- Carries the idler pulley of a gripper's toothed belt, and lets a fitter set the belt's tension.
- Datum: the pulley's axis, on the top face of two frame bars; x points out along the bars.
- Bars: 40 mm wide, middles at y ±97. Each has M6 threads at x = −28, 0 and 28, for screws with 12 mm captive washers.
- Pulley: hangs underneath on an M12 screw, belt 26 mm below the bars' top. The belt loads it with about 1,100 N toward −x.
- End bar: inner face at x = 60, with two M5 screws through it at y ±70, 5 mm above the bars' top.
- Tension range: a few millimetres either way.
- Packaging hall, on a moving arm where mass counts; 60 a year.

Flat plate, laser-cut from 10 mm 6061-T6, is the quickest way to a light part at this number. It measures 90 × 230 mm, so it spans both bars and ends 15 mm short of the end bar.

The six M6 screws pass through slots of 14 × 7.5 mm, which let the plate move 4 mm either way. The 12 mm washers bridge the slots. At 8 kN a screw and a friction of 0.15, they hold 6 × 8 × 0.15 = 7.2 kN against the belt's 1.1.

Friction only holds the setting, and the two M5 screws in the end bar make it. They pull on threads in the plate's edge, at mid-thickness. The 10 mm plate leaves 2.5 mm of metal on each side of them.

The pulley's M12 screw passes through a plain 13 mm hole. A 12 mm hole would leave no play: the screw's shank may measure a full 12 mm, and a laser-cut hole can come out a tenth too small. At 13 mm, at least 0.9 mm of play is left. Two 9 mm holes beside it are spare.

The model, in build123d:

```python
"""Idler plate."""

import math
from build123d import *

X = Vector(1, 0, 0)
Y = Vector(0, 1, 0)
PITCH = {4: 0.7, 5: 0.8, 6: 1, 8: 1.25, 10: 1.5, 12: 1.75, 16: 2, 20: 2.5}
POST_END = -248
STAR_T = 12
BAR_W = 40
BAR_Y = 97
BAR_TOP = POST_END - STAR_T
DECK_L = 90
DECK_T = 10
DECK_SCREWS = (-28, 0, 28)
SLOT_L = 14
SLOT_W = 7.5
JACK_Y = 70
SPARE_D = 9
IDLER_SPARES = [(24, -47), (24, 47)]


def facing(origin, normal):
    """A plane whose z is the normal; its x is the frame's x, or the frame's y if the normal lies nearly along x."""
    normal = Vector(normal).normalized()
    across = Y if abs(normal.X) > 0.99 else X
    return Plane(origin, across - normal * across.dot(normal), normal)


def outline(points, plane=Plane.XY):
    """A polygon; a third number rounds that corner."""
    face = Face(Wire.make_polygon([(p[0], p[1], 0) for p in points]))
    if face.normal_at().Z < 0:
        face = Face(Wire.make_polygon([(p[0], p[1], 0) for p in points[::-1]]))
    for x, y, radius in (p for p in points if len(p) > 2):
        face = face.fillet_2d(radius, [min(face.vertices(), key=lambda v: math.hypot(v.X - x, v.Y - y))])
    return plane * face


def broken(points):
    """A turned profile of (radius, z); a third number chamfers that corner."""
    out = []
    for before, point, after in zip([points[-1], *points], points, [*points[1:], points[0]]):
        for other in (before, after) if len(point) > 2 else (point,):
            share = point[2] / math.dist(point[:2], other[:2]) if len(point) > 2 else 0
            out.append((point[0] + (other[0] - point[0]) * share, point[1] + (other[1] - point[1]) * share))
    return out


def turned(points, plane=Plane.XY):
    return plane * Solid.revolve(outline(broken(points), Plane.XZ), 360, Axis.Z)


def holes(plane, points, *stages, above=0):
    """Stepped holes down from a plane; each stage is a diameter and the depth that it reaches."""
    profile, top = [(0, above)], above
    for diameter, depth in stages:
        profile, top = profile + [(diameter / 2, top), (diameter / 2, -depth)], -depth
    tool = turned([*profile, (0, top)])
    add([plane.location * Pos(x, y) * tool for x, y in points], mode=Mode.SUBTRACT)


def tapped(plane, points, size, engaged, above=0):
    thread = engaged + 2 * PITCH[size]
    holes(plane, points, (size, thread), (round(size - PITCH[size], 1) if size != 8 else 6.8, thread + 3 * PITCH[size]), above=above)


FRAME_W = 2 * BAR_Y + BAR_W
JACK_SCREWS = [(side * JACK_Y, BAR_TOP + DECK_T / 2) for side in (-1, 1)]
DECK_HOLES = [(x, side * BAR_Y) for side in (-1, 1) for x in DECK_SCREWS]


def pulley_plate(spares):
    """Slots let the jack screws draw it out to tighten the belt."""
    with BuildPart() as plate:
        with BuildSketch():
            RectangleRounded(DECK_L, FRAME_W - 4, 6)
            with Locations(DECK_HOLES):
                SlotOverall(SLOT_L, SLOT_W, mode=Mode.SUBTRACT)
            with Locations(spares):
                Circle(SPARE_D / 2, mode=Mode.SUBTRACT)
        extrude(amount=DECK_T)
        tapped(facing((DECK_L / 2, 0, 0), X), [(y, z - BAR_TOP) for y, z in JACK_SCREWS], 5, 16)
    return plate.part


with BuildPart() as plate:
    add(pulley_plate(IDLER_SPARES))
    holes(Plane.XY.offset(DECK_T), [(0, 0)], (13, DECK_T))  # clears the pulley's M12 screw

result = plate.part
```
